We need 1,000 roofs a year for the head of a serving robot, each carrying an emergency stop button that people will hit hard, say 100 N. In millimetres from the midplane, drive axle and floor, the roof's top is at height 1,169 and it stands on a flat shell at height 1,138, 377 wide and ending 251 behind the axle; screws come up through that shell at (±158, 95) and (±158, 195), and two radio antennas lie on it at (±80, 40). The button's 22 mm threaded neck sits at (0, 205) with its body reaching 52 below the roof, through a 50 mm hole in the shell, and at the front a sloping screen panel meets the roof along an edge 100 ahead of the axle, falling back to 67 ahead at height 1,138. From 36 ahead the shell's rim curves down at a radius of 90, to 4 lower at the panel. Drinks get put down and spilled on the roof, and the head's circuit board lies open about 150 below the panel's upper edge.

The antennas underneath rule out metal, so this is a moulding, in glossy PC-ABS from a polished tool. It is tougher than ABS under a button that gets hit.

The shape is a shallow lid with 3 mm walls. Its sides lean in by 18 degrees, which frees it from the tool and sheds spills. The button stands only 36 mm from the roof's rear edge, so much of a blow goes down the rear wall into the shell instead of bending the middle of the roof. Whether 100 N makes it flex too much is to be tested.

Four cored bosses reach down to the shell and take screws from below, so the button's hole, 22.3 mm, is the only one in the top. Where they meet the roof their walls are 2.7 mm thick, 90% of its 3 mm where about 60% is the rule, so with a plain foot sink marks would show in the gloss. A ring 2 mm wide and 1 mm deep is therefore sunk into the roof's underside round each foot, and the core runs 1 mm deeper than the underside. With 2 mm of roof left there, the largest ball that fits into the joint is 2.9 mm across instead of 3.6, so the joint is no thicker than the roof itself. The front is cut along the screen panel's sloping upper edge, with a 0.3 mm seam. The roof is level, so through an open seam a spilled drink would run onto the circuit board that the stop button is wired to. Before the roof is screwed down, a 1 mm bead of neutral-cure silicone is therefore laid along the panel's whole edge; pressed to 0.3 mm, it spreads over 2.6 mm of the wall's 3. It is the alkoxy kind, as oxime silicone can craze PC-ABS. To take the roof off again, the bead has to be cut.

CAD program (build123d, mm):

```python
"""Top cover."""

import math
from build123d import *

SIDES = (-1, 1)
WALL = 3
SEAM = 0.3
BLEND = 2
FAR = 300  # beyond the robot in plan
LEAN = 0.046  # inward, for each millimetre of height
HALF_WIDTH, WAIST_Y, SIDE_R, REAR_R = 241, -20, 900, 1500
HEAD_PLAN = (1000, -238, 258, 350, 98, 62)
TOP_Z = 1169
CREASE_Y = -100
BAND_DRAFT = 18
BAND_Z, BAND_CORNER_Y, BAND_R, BAND_SLOPE = 1138, -67, 90, 38.3
TOP_COVER_REAR = 250.6
ROOF_SCREWS = [(side * x, y) for side in SIDES for x, y in ((158, 95), (158, 195))]
STOP_BUTTON_Y, STOP_BUTTON_HOLE = 205, 22.3
RING_D, RING_DEPTH = 12, 1  # thins the roof round and inside the bosses' feet, against sink marks


def outline(points, inset=0.0):
    """A closed wire through (u, v) or (u, v, corner radius), moved inward by inset."""
    spots = [Vector(p[0], p[1]) for p in points]
    hand = math.copysign(1, sum(a.cross(b).Z for a, b in zip(spots, spots[1:] + spots[:1])))
    corners = []
    for k, point in enumerate(points):
        come, go = (spots[k] - spots[k - 1]).normalized(), (spots[(k + 1) % len(spots)] - spots[k]).normalized()
        turn = math.atan2(come.cross(go).Z, come.dot(go))
        left = Vector(-come.Y - go.Y, come.X + go.X).normalized()
        tip = spots[k] + left * (hand * inset / math.cos(turn / 2))
        radius = point[2] - inset * hand * math.copysign(1, turn) if len(point) > 2 and point[2] else 0
        reach, bulge = radius * abs(math.tan(turn / 2)), math.copysign(radius * (1 / math.cos(turn / 2) - 1), turn)
        corners.append((tip - come * reach, tip + left * bulge, tip + go * reach) if radius > 0 else (tip,))
    edges = []
    for corner, following in zip(corners, corners[1:] + corners[:1]):
        if len(corner) == 3:
            edges.append(Edge.make_three_point_arc(*corner))
        if (following[0] - corner[-1]).length > 1e-6:
            edges.append(Edge.make_line(corner[-1], following[0]))
    return Wire(edges)


def across(points, inset=0.0):
    """A (y, z) outline drawn right across the robot."""
    return Solid.extrude(Face(outline(points, inset).moved(Plane.YZ.offset(-FAR).location)), (2 * FAR, 0, 0))


def block(x=(-FAR, FAR), y=(-FAR, FAR), z=(0, 1200)):
    return Solid.make_box(x[1] - x[0], y[1] - y[0], z[1] - z[0], Plane((x[0], y[0], z[0])))


def peg(plane, d, length, draft=0.0):
    """A round that starts on a plane with diameter d and grows by its draft."""
    if not draft:
        return Solid.make_cylinder(d / 2, length, plane)
    return Solid.make_cone(d / 2, d / 2 + length * math.tan(math.radians(draft)), length, plane)


def facing(at, way):
    return Plane(at, z_dir=way)


def add_bosses(tips, screw, fill, room):
    """Cored bosses from their tips into the wall, for thread-forming screws."""
    add([peg(tip, 2 * screw, 40, 0.8) & fill for tip in tips])
    add([peg(tip, 0.82 * screw, 40, -0.5) & room for tip in tips], mode=Mode.SUBTRACT)


def drill_through(planes, d, reach=15):
    add([peg(plane.offset(-reach), d, 2 * reach) for plane in planes], mode=Mode.SUBTRACT)


def level(spots, z, way=1):
    return [facing((*spot, z), (0, 0, way)) for spot in spots]


def plan(form, z, inset=0.0):
    """The skin's outline at a height: front arc, corners, side arcs, flat sides, rear corners and rear arc."""
    base, front, rear, front_r, corner_r, rear_corner_r = form
    half, inset = HALF_WIDTH - LEAN * base, inset + LEAN * (z - base)
    nose, flank, tail = Vector(0, front + front_r), Vector(half - SIDE_R, WAIST_Y), Vector(0, rear - REAR_R)
    a, b, d = front_r - corner_r, SIDE_R - corner_r, (flank - nose).length
    corner = nose + (flank - nose).normalized().rotate(Axis.Z, math.degrees(math.acos((a * a + d * d - b * b) / (2 * a * d)))) * a
    rear_corner = tail + Vector(half - rear_corner_r, math.sqrt((REAR_R - rear_corner_r) ** 2 - (half - rear_corner_r) ** 2))
    first, second, third, side = (corner - nose).normalized(), (corner - flank).normalized(), (rear_corner - tail).normalized(), Vector(1, 0)
    flip = lambda v: Vector(-v.X, v.Y, v.Z)
    arc = lambda centre, r, u, v: [centre + w.normalized() * (r - inset) + Vector(0, 0, z) for w in (u, u + v, v)]
    right = [arc(corner, corner_r, first, second), arc(flank, SIDE_R, second, side), arc(rear_corner, rear_corner_r, side, third)]
    right[2:2] = [[right[1][-1], right[2][0]]]
    runs = [arc(nose, front_r, flip(first), first), *right, arc(tail, REAR_R, third, flip(third)), *([flip(p) for p in run[::-1]] for run in right[::-1])]
    return Wire([Edge.make_three_point_arc(*run) if len(run) == 3 else Edge.make_line(*run) for run in runs])


def band_z(y):
    return BAND_Z + (y - BAND_CORNER_Y) * math.tan(math.radians(BAND_SLOPE))


def below_band(inset=0.0):
    return across([(-FAR, 800), (-FAR, band_z(-FAR)), (BAND_CORNER_Y, BAND_Z, BAND_R), (FAR + 20, BAND_Z), (FAR + 20, 800)], inset)


def behind_crease(gap):
    run = Vector(BAND_CORNER_Y - CREASE_Y, BAND_Z - TOP_Z)
    return across([(CREASE_Y - run.X, TOP_Z - run.Y), (CREASE_Y + 4 * run.X, TOP_Z + 4 * run.Y), (FAR + 50, TOP_Z + 4 * run.Y), (FAR + 50, TOP_Z - run.Y)], gap)


def top_cover_body(inset=0.0):
    pull = lambda z: SEAM + 1.05 * inset + (z - BAND_Z) * (math.tan(math.radians(BAND_DRAFT)) - LEAN)
    return Solid.make_loft([plan(HEAD_PLAN, z, pull(z)) for z in (BAND_Z - 60, TOP_Z - inset)], ruled=True)


with BuildPart() as cover:
    add(top_cover_body())
    fillet(cover.edges().group_by(Axis.Z)[-1], BLEND)
    add(top_cover_body(WALL), mode=Mode.SUBTRACT)
    add(behind_crease(SEAM), mode=Mode.INTERSECT)  # the seam is filled with silicone
    add(below_band(), mode=Mode.SUBTRACT)
    add(block(y=(TOP_COVER_REAR, FAR)), mode=Mode.SUBTRACT)
    drill_through(level([(0, STOP_BUTTON_Y)], TOP_Z), STOP_BUTTON_HOLE)
    add([peg(foot, RING_D, 1 + RING_DEPTH, -3) for foot in level(ROOF_SCREWS, TOP_Z - WALL - 1)], mode=Mode.SUBTRACT)
    add_bosses(level(ROOF_SCREWS, BAND_Z), 3.5, block(z=(0, TOP_Z - 1)), block(z=(0, TOP_Z - WALL + RING_DEPTH)))

result = cover.part
```
